Between a robot's breakaway mount and its cutting torch, one part sets where the flame points. Datum: the centre of the mount's flat front face; x forward, z up, y across (mm).

- Mount: face ⌀42, four M5 threads on ⌀34, at 45° to the axes.
- Torch: barrel ⌀32, cylindrical for 23. The barrel's centre lies at x 49, z 85. Its axis leans 19° from x, so that the nozzle end runs toward the mount's axis.
- The torch must slide and turn for setting, then hold firmly, and be released with one tool.
- The mount trips at 12 N m, which is the most the part has to carry.
- Radiant heat and spatter from a flame about 150 away.
- 300 a year.

The load is small. At the foot, two screw holes leave 31 mm of width at 10 mm thickness, and 12 N m gives 12,000 / 517 ≈ 23 MPa. Aluminium 6061-T6 has ample margin, adds little to the tool's weight and conducts heat away.

The side view holds the whole shape: foot, slanting arm and clamp. So I mill it from a 42 mm wide block, as wide as the mount's face. The arm grows from 12 to 16 mm thick, with 10 mm radii in two hollow corners.

The torch bore is made at the 19° angle, so no adjustment is needed to point the flame. The clamp is 18 mm long and fits on the 23 mm of barrel. A 2 mm slit on the side away from the mount's axis, closed by one M6 screw 25 mm from the barrel's centre, grips the torch and frees it with one key.

The model, in FreeCAD:

```python
"""Torch bracket. The origin lies on the mount's axis, 241 mm behind the mount's front face; x is forward and z up."""

import math
import FreeCAD as App
import Part
from FreeCAD import Vector

WRIST_L = 105
X, Y = Vector(1, 0, 0), Vector(0, 1, 0)
LEAD = 0.5  # lead-in chamfer
CLEARANCE = {3: 3.4, 4: 4.5, 5: 5.5, 6: 6.6, 8: 9, 10: 11, 16: 18}


def polar(radius, degrees, u=0, v=0):
    return u + radius * math.cos(math.radians(degrees)), v + radius * math.sin(math.radians(degrees))


STEM_L = 90
BREAKAWAY_L = 46
BRACKET_X, BRACKET_T, BRACKET_W = WRIST_L + STEM_L + BREAKAWAY_L, 10, 42
TORCH_TILT, TORCH_D = 19, 32
TORCH = App.Placement(Vector(BRACKET_X + 49, 0, 85), App.Rotation(Y, TORCH_TILT - 90))  # in the clamp's middle; z runs up the torch
CLAMP_H, CLAMP_BACK, CLAMP_NOSE, CLAMP_SLIT = 18, -22, 33, 2
CLAMP_SCREW_X, CLAMP_SCREW_M = 25, 6


def bracket_blank():
    """The bracket from the side: foot, slanting arm and clamp."""
    jaw = [TORCH.multVec(Vector(x, 0, z)) for x, z in ((CLAMP_BACK, -CLAMP_H / 2), (CLAMP_NOSE, -CLAMP_H / 2), (CLAMP_NOSE, CLAMP_H / 2), (CLAMP_BACK, CLAMP_H / 2))]
    hollows = [Vector(BRACKET_X + BRACKET_T, 0, 22), jaw[3]]
    points = [
        Vector(BRACKET_X, 0, -20),
        Vector(BRACKET_X + BRACKET_T, 0, -20),
        hollows[0],
        *jaw,
        Vector(BRACKET_X, 0, 29),
    ]
    side = Part.Face(Part.makePolygon(points + points[:1]))
    side.translate(Y * (-BRACKET_W / 2))
    blank = side.extrude(Y * BRACKET_W)
    edges = [e for e in blank.Edges if any(e.CenterOfMass.distanceToPoint(p) < 0.01 for p in hollows)]
    return blank.makeFillet(10, edges)


bracket = bracket_blank()

# foot screws, on a bolt circle that straddles the y axis
for k in range(4):
    y, z = polar(34 / 2, (k + 0.5) * 360 / 4)
    bracket = bracket.cut(Part.makeCylinder(CLEARANCE[5] / 2, BRACKET_T, Vector(BRACKET_X, y, z), X))

# torch bore with its lead-in, clamp screw's clearance and thread holes, and slit, in the torch's frame
clamp_cuts = [
    Part.makeCylinder(TORCH_D / 2, CLAMP_H + 0.5, Vector(0, 0, -CLAMP_H / 2 - 0.5)),
    Part.makeCone(TORCH_D / 2, TORCH_D / 2 + LEAD, LEAD, Vector(0, 0, CLAMP_H / 2 - LEAD)),
    Part.makeCylinder(CLEARANCE[CLAMP_SCREW_M] / 2, BRACKET_W / 2 + CLAMP_SLIT / 2, Vector(CLAMP_SCREW_X, -CLAMP_SLIT / 2, 0), Y),
    Part.makeCylinder(CLAMP_SCREW_M / 2, BRACKET_W / 2 - CLAMP_SLIT / 2, Vector(CLAMP_SCREW_X, -BRACKET_W / 2, 0), Y),
    Part.makeBox(2 * CLAMP_NOSE, CLAMP_SLIT, 2 * CLAMP_H, Vector(0, -CLAMP_SLIT / 2, -CLAMP_H)),
]
for tool in clamp_cuts:
    bracket = bracket.cut(tool.transformed(TORCH.toMatrix()))

result = bracket
Part.show(result)
```
